Diesel leaves a small tank through this outlet and runs by gravity and the engine's own pump to an 18 kW engine.

The tank is made of 3 mm aluminium sheet, and the outlet sits in a 12.3 mm round hole in its underside. The joint must be tight for the life of the tank and stand the vibration of a forestry machine. Nothing may stand up inside, or fuel and water would stay behind it.

A flexible fuel hose is pushed on from below and held by a clip; its bore will be chosen to suit. Keep at least 5 mm of free bore right through. The fuel's head is only about 0.03 bar. Twelve a year.

A tight joint for life in an aluminium tank means a weld, so the spigot is aluminium too: 6061, turned from bar.

A 12 mm shank, 3 mm long, fills the sheet's hole and ends flush inside, so no rim holds fuel back. Below it a collar, 18 mm in diameter and 6 mm thick, rests on the sheet. It sets the depth and gives the weld enough metal beside the 3 mm wall.

The hose goes on an 18 mm long stub of 9 mm diameter, which has room for a clip. A 6 mm bore runs right through. That exceeds the 5 mm asked for and leaves a 1.5 mm wall under the clip. The engine burns some 6 litres an hour, which moves through this bore at only 0.06 m/s, so the small head is enough. Chamfers of 0.5 mm at the ends help the hose on.

CAD program (CadQuery, mm):

```python
"""Fuel spigot, drawn upside down: z points down out of the tank, from 0 at the outer face of its sheet."""

import cadquery as cq

SHEET = 3  # the thickness of the tank's sheet

result = (
    cq.Workplane("XY", origin=(0, 0, -SHEET))
    .circle(12 / 2).extrude(SHEET)
    .faces(">Z").workplane().circle(18 / 2).extrude(6)
    .faces(">Z").workplane().circle(9 / 2).extrude(24 - 6)
    .faces(">Z").workplane().hole(6)
    .faces("<Z or >Z").edges().chamfer(0.5)
)
```
